30,000 a year of a wheel that passes drive to the last pinion of a steering servo. Heights are from the shoulder of that pinion, on which the wheel sits.
- Seat: a hardened steel stub with 12 teeth of module 0.5 (shift +0.4), ground across their tips to a nominal 6.4 mm, to suit each lot of hardened wheels, root 5.15 mm, 2.3 mm long.
- It must carry 0.41 N m to the stub, reversing, without play.
- Driving pinion: hardened, 10 teeth, module 0.4, 20 degrees, shift +0.4, axis 9 mm away, teeth from -0.45 to 2.05. Reduction 3.5:1, backlash 0.04 mm.
- Room: the output gear turns 0.5 mm below the shoulder, and a bush face lies 2.45 mm above it. The casing leaves a radius of 7.55 mm.
- Greased, splash-protected.

The 3.5:1 reduction from 10 teeth gives 35 at module 0.4, shifted inward by 0.4 to suit the pinion. The outside is 14.48 mm, 0.3 mm inside the casing's radius. The tooth force at stall is 0.41 / 3.5 / 0.002 = 59 N before losses, on a small hardened pinion, so this wheel is case-hardened too. Its width of 2.2 mm stays below the bush face.

A hard wheel can't give when it is pressed on, and a tight toothed hole could crack it. So only a round bore of 6.38 mm grips the stub, 0.02 mm tight, and friction carries the torque. Twelve keys, 0.46 mm wide, stand in the gaps between the stub's teeth without touching them, and would catch the wheel if it ever slipped. Their roots are rounded to 0.2 mm, since the bore's stretch gathers there.

The disc is turned, broached and hobbed while soft, then hardened. Hardening can shift the bore by a hundredth of a millimetre or two, and the keys bar a grinding wheel from it. So each lot's bores are measured once hard, and the stubs are ground to suit: 0.01 to 0.03 mm tight, never more.

CAD program (build123d, mm):

```python
"""Third wheel."""

import math
from build123d import *

MESH_3 = (0.4, 10, 35, 0.4, 0.04)
MESH_4 = (0.5, 12, 32, 0.4, 0.04)
PRESSURE_ANGLE = 20
TOOTH_BREAK = 0.15
ROOT_BLEND = 0.35  # in modules
WHEEL_3_WIDTH = 2.2
STUB_3 = (6.4, 5.6, 0.02)
WHEEL_KEY, WHEEL_KEY_BLEND = 0.46, 0.2  # wheel 3 is hard and can't give: it grips the stub's diameter alone, and has narrow keys with round roots
HAT_HEIGHT = 5.5


def turned(outline):
    """A solid of revolution about z through (diameter, z) points."""
    with BuildPart() as solid:
        with BuildSketch(Plane.XZ):
            Polygon(*[(d / 2, z) for d, z in outline], align=None)
        revolve(axis=Axis.Z)
    return solid.part


def pinion_of(mesh):
    return dict(module=mesh[0], teeth=mesh[1], shift=mesh[3], pressure_angle=PRESSURE_ANGLE, backlash=0)


def wheel_of(mesh):
    return dict(module=mesh[0], teeth=mesh[2], shift=-mesh[3], pressure_angle=PRESSURE_ANGLE, backlash=mesh[4])


def outside(gear):
    return gear["module"] * (gear["teeth"] + 2 + 2 * gear["shift"])


def toothed(module, teeth, shift, pressure_angle, backlash):
    """Involute teeth, the first on +x. They run a little past the blank, which gives the tips."""
    angle, pitch = math.radians(pressure_angle), module * teeth / 2
    base, root, tip = pitch * math.cos(angle), pitch + module * (shift - 1.25), pitch + module * (shift + 1.05)
    involute = lambda a: math.tan(a) - a
    half = lambda r: (module * (math.pi / 2 + 2 * shift * math.tan(angle)) - backlash) / (2 * pitch) + involute(angle) - involute(math.acos(min(base / r, 1)))
    point = lambda r, a: (r * math.cos(a), r * math.sin(a))
    blend, step = ROOT_BLEND * module, 2 * math.pi / teeth
    start, foot = max(base, root + blend), half(root + blend) + 0.8 * blend / root
    edges = []
    for k in range(teeth):
        for side in (-1, 1):
            flank = lambda r: point(r, k * step + side * half(r))
            edges.append(Edge.make_three_point_arc(flank(start), flank((start + tip) / 2), flank(tip)))
            if start > root + blend:
                edges.append(Edge.make_line(flank(root + blend), flank(start)))
            edges.append(Edge.make_three_point_arc(flank(root + blend), point(root + 0.3 * blend, k * step + side * (foot - 0.5 * blend / root)), point(root, k * step + side * foot)))
        edges.append(Edge.make_three_point_arc(*[point(tip, k * step + side * half(tip)) for side in (-1, 0, 1)]))
        edges.append(Edge.make_three_point_arc(*[point(root, a) for a in (k * step + foot, (k + 0.5) * step, (k + 1) * step - foot)]))
    return Face(Wire(edges))


def keyed_hole(pinion, stub):
    """The hole in a hardened wheel: a bore for the stub's diameter, with a key in each gap between its teeth."""
    bore = (stub[0] - stub[2]) / 2
    with BuildSketch() as hole:
        Circle(bore)
        with PolarLocations(bore, pinion["teeth"], 180 / pinion["teeth"]):
            Rectangle(bore, WHEEL_KEY, mode=Mode.SUBTRACT)
        Circle(stub[1] / 2)
        fillet(hole.vertices().filter_by(lambda v: abs(math.hypot(v.X, v.Y) - bore) < 0.01 and abs(v.Y) > 0.01), WHEEL_KEY_BLEND)
    return hole.sketch


gear = wheel_of(MESH_3)
width = WHEEL_3_WIDTH
mate = pinion_of(MESH_4)
stub = STUB_3
hat = ()
hole = keyed_hole

d, c = outside(gear), TOOTH_BREAK
with BuildPart() as piece:
    add(turned([*(hat[1] if hat else [(0, 0)]), (d - 2 * c, 0), (d, c), (d, width - c), (d - 2 * c, width), *(hat[0] if hat else [(0, width)])]))
    extrude(toothed(**gear), HAT_HEIGHT, dir=(0, 0, 1), mode=Mode.INTERSECT)
    extrude(hole(mate, stub), HAT_HEIGHT, dir=(0, 0, 1), mode=Mode.SUBTRACT)

result = piece.part
```
